At each end of a stage's carriage a felt must wipe the steel cover strip and press it back onto its deck. This part holds the felt and closes the end of the carriage plate. Distances run outward from the plate's end face, heights from its underside.

- Plate: 49 wide, 10 high, with M3 threads 20.5 either side of the middle at height 4.5. Screw heads are 5.5 mm across. Between the threads the plate's end is open for the strip, 35 wide and from the underside up to 7.5.
- Felt: 29 wide, 8.7 high, 5 thick. It should be squeezed by about a tenth against the strip, whose top is at -0.35.
- The strip is 34 wide and must pass underneath without touching this part.
- In an overrun only 9.5 mm remain to the next fixed part.
- The fixture on the plate's top must not touch this part.
- Dry dust and chips; 2,000 a year.

The felt sets the shape: a cap open below, with its roof at a fixed height. With the roof at 7.5 mm the free felt reaches down to -1.2; the strip pushes it up by 0.85 mm, a tenth of its height.

PA6-GF30 stays stiff in thin walls, and moulding forms pocket and flange in one shot. The outside and the pocket have 1° of draft.

A flange 3.5 mm thick and 49 wide covers the plate's end and takes the two M3 screws. The nose that holds the felt is 34 wide, which leaves the screw heads 0.75 mm beside it. It reaches out 7.5 mm, 2 mm inside the room left in an overrun. Walls round the pocket are about 2 mm. Toward the plate the pocket is open, and the plate's own opening lies behind it, so the felt is glued to the roof and the end wall; otherwise the strip could drag it into the plate.

The piece is 9.5 mm high, 0.5 below the plate's top, so a fixture passes over it. Its underside is level with the plate's, 0.35 mm above the strip where that lies flat, and only the felt touches the steel.

CAD program (CadQuery, mm):

```python
"""End piece. z runs outward from the plate's end, y is up. The nose holds the felt."""

import cadquery as cq

CLEAR = {2: 2.4, 3: 3.4, 4: 4.5}
DRAFT = 1  # degrees, on mouldings
PLATE_W = 49
END_PIECE_T, END_PIECE_L, END_PIECE_H, END_NOSE_W, END_WALL = 3.5, 7.5, 9.5, 34, 2
END_SCREW_Y = 20.5
END_SCREW_Z = 4.5
SIDES = (-1, 1)


def end_piece_outside():
    plate, nose = [
        cq.Workplane("XY", origin=(0, END_PIECE_H / 2, 0))
        .placeSketch(cq.Sketch().rect(wide, END_PIECE_H).vertices(">Y").fillet(0.6))
        .extrude(length, taper=DRAFT)
        for wide, length in ((PLATE_W, END_PIECE_T), (END_NOSE_W, END_PIECE_L))
    ]
    return plate.union(nose)


outside = end_piece_outside()
pocket = (
    cq.Workplane("XY")
    .rect(END_NOSE_W - 2 * END_WALL, 2 * (END_PIECE_H - END_WALL + 0.1))
    .extrude(END_PIECE_L - END_WALL, taper=DRAFT)
)
screw_holes = (
    cq.Workplane("XY")
    .pushPoints([(s * END_SCREW_Y, END_SCREW_Z) for s in SIDES])
    .circle(CLEAR[3] / 2)
    .extrude(END_PIECE_L)
)

result = outside.cut(pocket).cut(screw_holes)
```
